A small servo needs an upper housing that closes its gear chamber and hangs the whole unit on a plate by four rubber mounts, 4.5 mm at the waist, on 48.6 x 10 mm centres, slipped in from the ends. Heights are from the seam to the body, which the mounts' lower flanges hold just above the plate, and lengths from the centre: a 6 x 10 x 3 mm bearing at 10.25 and two 5 x 1.5 mm bushes at -0.95 and -10.45 all have their undersides at 8.8, and the bearing pushes sideways with 310 N while its 6 mm shaft passes out of the top. A 17.45 mm wheel turns round that shaft up to 5.2, a 2.5 mm pin on a 6 mm radius, standing up to 8.3, must be stopped 95 degrees either side of the outward direction against 408 N, and four 2 mm thread-forming screws reach 6.2 up on 36.2 x 15.2 mm centres; 100,000 a year. The bushes take 2 mm pins, a long one at -0.95 that ends at 10.3 and a short one at -10.45 that ends at 10.1, and a 15.5 mm wheel turns round the long pin between 5.6 and 8.6. The body's lip, 0.7 mm high and 1.5 in the two corners beyond the shaft, fits inside the walls and round the screw posts with 0.05 mm of play and locates the housing. A 10.4 x 15.8 mm label lies on the roof.

The bearing and both bushes need true positions in one piece, and the yearly number pays for a mould, so this is injection moulded in PBT with 30% glass. The mould parts at the underside of the tabs and pulls straight.

The tabs are 2.8 mm thick, each with a rib on top that runs into the end wall. Slots of 2.5 mm open the mount holes to the ends.

The side walls are only 0.95 mm at the seam, because the 17.45 mm wheel needs the width. The bearing is pressed into a 9.96 mm seat with 1 mm of wall round it, tied into the roof.

Two lugs stop the pin. A flat face would touch it along a line, so each lug is hollowed to the pin's radius, and both join the roof and the side wall. Pockets behind them thin the side wall, but the webs left beside the pockets are up to 1.6 mm thick against its 0.95 mm, so it may still show sinks there. The lugs themselves are still up to 3.4 mm thick, three times the 1.1 mm roof, and may hold voids, so first samples must be sawn through there and others loaded with the 408 N. The screws' pilot holes are 1.7 mm wide and 8 mm deep, which leaves 1.8 mm beyond the tips.

CAD program (CadQuery, mm):

```python
"""Top cover. Its z = 0 is the servo's base, 27.2 mm below the seam; +x points to the output shaft."""

import math
import cadquery as cq

CORNER_R = 1.0
UPPER_SEAM = 27.2
SHOULDER = 36.3
COVER_L, COVER_W = 40.8, 19.8
DRAFT = 0.5
COVER_DRAFT = 1
EDGE_R, BLEND_R, FOOT_R = 0.25, 0.15, 0.25
TAB_SPAN, TAB_T, TAB_R = 54.6, 2.8, 1.5
MOUNT_X, MOUNT_Y, MOUNT_D, MOUNT_SLOT = 48.6, 10, 4.5, 2.5
RIB_W, RIB_H = 1.8, 1.2
CROWN_TOP, CROWN_W, CROWN_R, ARC_R = 38.3, 18, 9.8, 7.1
CROWN_BLEND_R, ARC_BLEND_R = 5, 1
PAD_X0, PAD_X1, PAD_TOP, BUMP_R, BUMP_TIP = -14.4, -1.6, 38.7, 1.9, 0.4
RECESS_L, RECESS_W = 10.7, 16.2
PAD_X = (PAD_X0 + PAD_X1) / 2
BOSS_D, BOSS_TOP, SHAFT_HOLE_D = 13.2, 40.2, 6.2
CENTRES_1, CENTRES_2, CENTRES_4 = 9, 9.5, 11.2  # from the long pin to the motor, the short pin and the output
STAGE_3 = (0.4, 10, 37, 0.4, CENTRES_2, 0.04)
PRESSURE_ANGLE, PINION_BACKLASH = 20, 0.01  # the wheel takes the rest
OUTPUT_X = 10.25
MIDDLE_X = OUTPUT_X - CENTRES_4
MOTOR_X, SECOND_X = MIDDLE_X - CENTRES_1, MIDDLE_X - CENTRES_2
PIN_D = 2
LONG_PIN_L = 14.8
SHORT_PIN_L = 9.8
BUSH_D = 5
BUSH_L = 1.5
BUSH_PRESS = 0.04
CHAMFER, SMALL_CHAMFER = 0.3, 0.1
UPPER_BEARING, UPPER_BEARING_Z = (6, 10, 3), 36  # MR106: bore, outside, width
RING_T = 0.55
RELIEF = 0.2
UPPER_SEAT_D = UPPER_BEARING[1] - 0.04
STOP_PIN_D = 2.5
STOP_PIN_R = 6
STOP_ANGLE = 95
LUG_R, LUG_L, LUG_W, LUG_Z, LUG_CRADLE = 4.3, 6, 7.5, 32.8, 0.6
LUG_CORE, LUG_CORE_X, LUG_CORE_Y, LUG_CORE_PITCH = (1.9, 1.2), 4.8, 8.25, 3
COVER_WALL = 0.95
ROOF_T = 1.1
INSIDE_R = 0.5
LIP_PLAY = 0.05
DECK_Z = (22.7, 24)
WHEEL_ROOM = 0.22
SCREW_X = 18.1
SCREW_Y = 7.6
SCREW_PLACES = [(i * SCREW_X, j * SCREW_Y) for i in (-1, 1) for j in (-1, 1)]
PILOT_D = 1.7
PILOT_L = 8
COVER_POST_R = 1.95
SEAT_WALL = 1.0
LONG_PIN_Z = DECK_Z[0]
SHORT_PIN_Z = 27.5
PIN_END_PLAY = 0.3


def level(z, x=0):
    return cq.Workplane("XY", origin=(x, 0, z))


def lean(height, degrees):
    return height * math.tan(math.radians(degrees))


def edges_at(part, z):
    return part.edges().filter(lambda e: abs(e.BoundingBox().zmin - z) < 1e-3 and abs(e.BoundingBox().zmax - z) < 1e-3)


def involute(angle):
    return math.tan(angle) - angle


def wheel_of(stage):
    """Its shift is what the centres leave after the pinion's."""
    module, pinion_teeth, teeth, pinion_shift, centres, backlash = stage
    pressure, mean_teeth = math.radians(PRESSURE_ANGLE), (pinion_teeth + teeth) / 2
    working = math.acos(module * mean_teeth * math.cos(pressure) / centres)
    both_shifts = mean_teeth * (involute(working) - involute(pressure)) / math.tan(pressure)
    return module, teeth, round(both_shifts - pinion_shift, 2), round(backlash - PINION_BACKLASH, 2)


def tip_d(gear):
    module, teeth, shift, _ = gear
    return module * (teeth + 2 + 2 * shift)


def gear_chamber():
    """The room between the four screw posts."""
    return (
        cq.Sketch()
        .rect(COVER_L - 2 * COVER_WALL, COVER_W - 2 * COVER_WALL)
        .push(SCREW_PLACES)
        .circle(COVER_POST_R, mode="s")
        .reset()
        .clean()
        .vertices()
        .fillet(INSIDE_R)
        .reset()
    )


def crown(inset=0.0):
    """The raised roof over the gears, with its round at the shaft."""
    return (
        cq.Sketch()
        .push([((PAD_X0 + inset + OUTPUT_X) / 2, 0)])
        .rect(OUTPUT_X - PAD_X0 - inset, CROWN_W - 2 * inset)
        .push([(MOTOR_X, 0)])
        .circle(ARC_R - inset)
        .push([(OUTPUT_X, 0)])
        .circle(CROWN_R - inset)
        .reset()
        .clean()
    )


def within_walls(length, corner_r, top=BOSS_TOP):
    """All that lies inside the top cover's drafted sides, at that length."""
    outline = cq.Sketch().rect(length, COVER_W).vertices().fillet(corner_r).reset()
    return level(UPPER_SEAM).placeSketch(outline).extrude(top - UPPER_SEAM, taper=COVER_DRAFT)


def raised_roof():
    """The arc over the second gear, the label pad and the round over the output gear, blended into the shoulder and flush with the sides."""
    plan = (
        crown()
        .vertices("<X and (>Y or <Y)")
        .fillet(EDGE_R)
        .reset()
        .vertices(cq.selectors.BoxSelector((-COVER_L, -ARC_R, -1), (0, ARC_R, 1)))
        .fillet(ARC_BLEND_R)
        .reset()
        .vertices(cq.selectors.BoxSelector((0, -CROWN_W, -1), (OUTPUT_X, CROWN_W, 1)))
        .fillet(CROWN_BLEND_R)
        .reset()
    )
    roof = (
        level(SHOULDER)
        .placeSketch(plan)
        .extrude(PAD_TOP - SHOULDER)
        .faces("<Z")
        .wires()
        .toPending()
        .offset2D(FOOT_R + LIP_PLAY)
        .extrude(-ROOF_T)
    )
    shoulder = sorted(roof.faces("|Z").vals(), key=lambda f: f.Center().z)[1]
    roof = roof.newObject(shoulder.innerWires()[0].Edges()).fillet(FOOT_R)

    # The label pad stays standing, with the bump over the middle pin's seat
    around_pad = (
        cq.Sketch()
        .rect(2 * COVER_L, 2 * COVER_W)
        .push([(PAD_X, 0)])
        .rect(PAD_X1 - PAD_X0, 2 * COVER_W, mode="s")
        .push([(BUMP_TIP - BUMP_R, 0)])
        .circle(BUMP_R, mode="s")
        .reset()
    )
    roof = roof.cut(level(CROWN_TOP).placeSketch(around_pad).extrude(PAD_TOP - CROWN_TOP))
    roof = edges_at(roof, PAD_TOP).fillet(BLEND_R)
    roof = edges_at(roof, CROWN_TOP).filter(lambda e: e.Center().x > BUMP_TIP + BUMP_R).fillet(BLEND_R)
    return roof.intersect(within_walls(COVER_L, CORNER_R))


def tabs():
    """Both tabs, each with its rib, blended into the end walls."""
    top = UPPER_SEAM + TAB_T
    both = (
        level(UPPER_SEAM)
        .rect(2 * TAB_SPAN, 2 * COVER_W)
        .extrude(TAB_T)
        .union(within_walls(COVER_L, CORNER_R, SHOULDER - ROOF_T))
        .union(level(top).slot2D(MOUNT_X, RIB_W).extrude(RIB_H))
    )
    at_foot = edges_at(both, top).filter(lambda e: abs(e.Center().x) < TAB_SPAN / 2 and abs(e.Center().y) < COVER_W / 2)
    at_wall = edges_at(both, top + RIB_H).filter(lambda e: abs(e.Center().x) < COVER_L / 2)
    return (
        both.newObject(at_foot.vals() + at_wall.vals())
        .fillet(FOOT_R)
        .intersect(within_walls(TAB_SPAN, TAB_R))
        .cut(cq.Workplane("XY").box(COVER_L - 1.5 * CORNER_R, 2 * COVER_W, 2 * BOSS_TOP))
    )


ceiling, roof_ceiling = SHOULDER - ROOF_T, CROWN_TOP - ROOF_T
cover = within_walls(COVER_L, CORNER_R, SHOULDER).faces(">Z").edges().fillet(EDGE_R)

# Roof, with the recess for the label
cover = cover.union(raised_roof())
cover = cover.cut(level(CROWN_TOP, PAD_X).rect(RECESS_L, RECESS_W).extrude(PAD_TOP - CROWN_TOP))

# Shaft boss
cover = cover.union(level(CROWN_TOP, OUTPUT_X).circle(BOSS_D / 2).extrude(BOSS_TOP - CROWN_TOP))
cover = cover.edges("%CIRCLE").filter(lambda e: abs(e.radius() - BOSS_D / 2) < 1e-3).fillet(BLEND_R)

# Tabs with slotted holes
cover = cover.union(tabs())
cover = cover.cut(
    level(UPPER_SEAM)
    .rarray(MOUNT_X, MOUNT_Y, 2, 2)
    .circle(MOUNT_D / 2)
    .extrude(TAB_T)
    .rarray(TAB_SPAN, MOUNT_Y, 2, 2)
    .rect(TAB_SPAN - MOUNT_X, MOUNT_SLOT)
    .extrude(TAB_T)
)

# Gear chamber
cover = cover.cut(level(UPPER_SEAM).placeSketch(gear_chamber()).extrude(ceiling - UPPER_SEAM, taper=DRAFT))
cover = cover.cut(level(ceiling).placeSketch(crown(ROOF_T)).extrude(roof_ceiling - ceiling))

# Seats of the upper bearing and of both pins' bushes
seats = ((OUTPUT_X, UPPER_SEAT_D, UPPER_BEARING[2]), (MIDDLE_X, BUSH_D - BUSH_PRESS, BUSH_L), (SECOND_X, BUSH_D - BUSH_PRESS, BUSH_L))
for x, bore, depth in seats:
    cover = (
        cover.union(level(UPPER_BEARING_Z, x).circle(bore / 2 + SEAT_WALL).extrude(roof_ceiling - UPPER_BEARING_Z))
        .cut(level(UPPER_BEARING_Z, x).circle(bore / 2).extrude(depth))
        .cut(cq.Workplane(obj=cq.Solid.makeCone(bore / 2 + RELIEF, bore / 2, CHAMFER, cq.Vector(x, 0, UPPER_BEARING_Z))))
    )
for x, pin_top in ((MIDDLE_X, LONG_PIN_Z + LONG_PIN_L), (SECOND_X, SHORT_PIN_Z + SHORT_PIN_L)):
    cover = cover.cut(level(pin_top + PIN_END_PLAY, x).circle(PIN_D / 2 + SMALL_CHAMFER).extrude(-BUSH_L))
cover = cover.cut(level(UPPER_BEARING_Z, OUTPUT_X).circle(UPPER_BEARING[1] / 2 - RING_T).extrude(UPPER_BEARING[2] + CHAMFER))
cover = cover.cut(level(UPPER_BEARING_Z, OUTPUT_X).circle(SHAFT_HOLE_D / 2).extrude(BOSS_TOP - UPPER_BEARING_Z))

# Two lugs that cradle the stop pin, tied to roof and side wall and cored behind the wall
lug_h = roof_ceiling - LUG_Z
lug = (
    level(LUG_Z, OUTPUT_X)
    .transformed(rotate=(0, 0, STOP_ANGLE))
    .moveTo(LUG_R + LUG_L / 2, (STOP_PIN_D + LUG_W) / 2 - LUG_CRADLE)
    .rect(LUG_L, LUG_W)
    .extrude(lug_h)
    .moveTo(STOP_PIN_R, 0)
    .circle(STOP_PIN_D / 2)
    .cutBlind(lug_h)
    .intersect(level(LUG_Z).rect(COVER_L, COVER_W - 2 * COVER_WALL).extrude(lug_h))
)
for x, across in ((OUTPUT_X, UPPER_BEARING[1]), (MIDDLE_X, tip_d(wheel_of(STAGE_3)))):
    lug = lug.cut(level(LUG_Z, x).circle(across / 2 + WHEEL_ROOM).extrude(lug_h))
cover = cover.union(lug).union(lug.mirror("XZ"))
cover = cover.cut(
    level(LUG_Z, LUG_CORE_X).rarray(LUG_CORE_PITCH, 2 * LUG_CORE_Y, 2, 2).rect(*LUG_CORE).extrude(ceiling - LUG_Z)
)

# Pilot holes of the case screws
cover = cover.cut(
    level(UPPER_SEAM)
    .pushPoints(SCREW_PLACES)
    .circle(PILOT_D / 2 + lean(PILOT_L / 2, DRAFT))
    .extrude(PILOT_L, taper=DRAFT)
)

result = cover
```
